Six of these in each robot car hold circuit boards and a sensor bracket above a metal deck, which makes 3,000 a year.

- The lower end stands on the deck, the datum, over a 3.4 mm hole. An M3 screw comes up through it and enters by 6 mm.
- The upper end carries its load at a height of 25 mm. An M3 screw comes down through a 3.4 mm hole and enters by up to 4.5 mm.
- In the board above, the nearest other hole is 4.8 mm across, 8 mm away along the row.
- Load: 30 N downward when a pupil pushes a card into its socket.
- Technicians undo the upper screws again and again.
- Dry indoor use, in plain sight.

Repeated screwing calls for metal threads. I turn the post from 5 mm free-cutting brass bar, which taps cleanly, and nickel-plate it because it shows.

The length is 25 mm, as the board's height asks. Both ends are drilled 9 mm deep and threaded M3 for 7 mm, so the lower screw's 6 mm never reaches the end of the thread. The two ends are the same, so the post can't be fitted upside down, and 7 mm in the middle stays solid.

A diameter of 5 mm leaves a 1 mm wall round the thread. After the 0.2 mm chamfers, a ring from 3.4 to 4.6 mm bears on the board: 7.5 mm², or 4 MPa under 30 N. The post stays well clear of the next hole in the row.

The part in CadQuery (millimetres):

```python
"""Post."""

import cadquery as cq

M3 = 3
M3_CORE = 2.5
POST_D, POST_H, POST_EDGE = 5, 25, 0.2
TAP_DEPTH, DRILL_DEPTH = 7, 9

post = (
    cq.Workplane("XY")
    .circle(POST_D / 2)
    .extrude(POST_H)
    .edges("%CIRCLE")
    .chamfer(POST_EDGE)
    .faces(">Z")
    .workplane()
    .cboreHole(M3_CORE, M3, TAP_DEPTH, DRILL_DEPTH)
    .faces("<Z")
    .workplane()
    .cboreHole(M3_CORE, M3, TAP_DEPTH, DRILL_DEPTH)
)

result = post
```
